If one pole of our breaker trips, the other must follow. A coupler between them passes on the trip shaft's turn.

It lives in a closed round space, 10 mm across and 4 mm deep, half of it in each pole. From each end a shaft of PBT-GF30 V0 comes in on the centre line as a flat blade, 1.6 x 3.6 mm and 1.8 mm long. Behind the blade the shaft is round, some 4 mm across. End play lets each shaft come some 0.2 mm further in. With both poles open the blades are parallel.

A shaft frees its own latch after 5° and takes up to 24 N mm to turn. A tripping bimetal has no force to spare for a second latch, so the first shaft must be free before the other one feels anything. When its pole then opens, the first shaft turns on to at least 17.5° with plenty of force. Either pole may trip first.

It must insulate 400 V, at flame class V0. 200,000 a year.

The coupler must do nothing for the first 5°, and still free the second latch before the first shaft has turned 17.5°. I chose 7° of play. The second latch then lets go at about 7 + 5 = 12°, with some 5° in hand for wear and loose fits.

One blade sits in a close slot, 1.64 x 3.64 mm, which also keeps the disc centred. The other slot is 4.2 mm long and 1.6 x cos 7° + 3.6 x sin 7° = 2.03 mm wide, so its blade can turn 7° either way before its corners touch.

The disc is 9 mm across and 3.6 mm thick, which leaves 0.5 mm round it and 0.2 mm at each face.

The close slot is 1.3 mm deep and the wide one 2.3 mm. With slots that meet at half the disc's thickness, the wide one is 1.8 mm deep, just as deep as the loose blade is long. If the disc then slides up against the round part of that shaft, the blade's end is level with the close slot, and a blade moulded 0.1 mm too long enters it. The play is lost, the bimetal has to turn both latches, and the breaker might not trip. The deeper wide slot keeps the loose blade 0.5 mm clear.

The blade's corners press with only about 24 / 3.6 = 7 N, so plastic is enough. PBT-GF30 V0 insulates and holds its size. The slots open into each other, but the shafts are plastic too, so no metal links the poles. It is injection moulded, and each mould half forms one slot.

The model, in CadQuery:

```python
"""Coupler."""

from math import cos, radians, sin
import cadquery as cq

PORT_D, PORT_DEPTH = 10, 2
SHAFT_D = 4.2
BLADE = (1.6, 3.6)
COUPLER_PLAY = 7
BLADE_ROOM = 0.5  # the wide slot runs this far past mid-thickness, to keep the loose blade out of the close one

# Keyed on one pole's blade. The other's has play, less than the turn of a shaft whose pole has tripped and opened
lost = radians(COUPLER_PLAY)
key = cq.Workplane("XY").rect(BLADE[0] + 0.04, BLADE[1] + 0.04).extrude(PORT_DEPTH - 0.2)
slack = (
    cq.Workplane("XY", origin=(0, 0, BLADE_ROOM))
    .rect(BLADE[0] * cos(lost) + BLADE[1] * sin(lost), SHAFT_D)
    .extrude(0.2 - PORT_DEPTH - BLADE_ROOM)
)
coupler = (
    cq.Workplane("XY")
    .circle(PORT_D / 2 - 0.5)
    .extrude(PORT_DEPTH - 0.2, both=True)
    .cut(key)
    .cut(slack)
)

result = coupler
```
